- Spacer between the two 25.4 mm plates of a lift crank, round its heel pivot.
- The plates must stand 30.4 mm apart and be joined here by welding. Their rounded ends have a radius of 19 mm about the pivot. From there the plates widen to a radius of 34 mm about a point 95 mm away.
- Through the pivot runs a 25 mm pin, in a bush in each plate. The seats, 28 mm in diameter, are bored through both plates in one pass after the joint is made.
- Grease leaves the pin through a port 7.6 mm from the middle of the gap and must reach both bushes.
- A rod end of 20 mm radius turns between the same plates, centred 41.5 mm from the pivot, at 125 degrees to the line from the pivot to that point.
- The finished crank is zinc plated.
- Quantity: 1200 a year.

Three jobs meet in one ring: it sets the gap, ties the plates, and keeps the grease in.

The length is the gap itself, 30.4 mm. The bore is 28.5 mm, so the tool that cuts the 28 mm seats passes through without touching. Round the 25 mm pin this leaves an annular space of about 1.8 mm, through which grease from the single port flows to both bushes.

The outside is 36 mm. It stays 1 mm inside the plates' rounded ends, and clears the rod end by 41.5 - 20 - 18 = 3.5 mm. The wall is 3.75 mm.

I turn it from S355 bar. Free-cutting steel would machine faster, but its sulphur and lead spoil welds. The seam runs only on the side away from the rod end, where there is room for it. The 1 mm ledge at the rounded ends is too narrow for a fillet. Straight opposite the rod end the ledge is 8.5 mm wide, so the seam, with 3 mm legs, starts there and runs toward the wide part of the plates. Edges get a 0.3 mm chamfer.

The model, in CadQuery:

```python
"""Crank sleeve. Welded on the side away from the rod's eye."""

import cadquery as cq

T25 = 25.4
CRANK_SLEEVE = (36, 28.5)  # outside and bore; it leads the grease to both bushes of a heel
SIDE_GAP = 2.5
SPACER_D = 28
SPACER_BORE = 20.2
SPACER_EDGE = 0.3
LUG_GAP = T25 + 2 * SIDE_GAP


def sleeve(long, outside=SPACER_D, bore=SPACER_BORE):
    return (
        cq.Workplane("XY")
        .circle(outside / 2)
        .circle(bore / 2)
        .extrude(long)
        .edges("%CIRCLE")
        .chamfer(SPACER_EDGE)
    )


result = sleeve(LUG_GAP, *CRANK_SLEEVE)
```
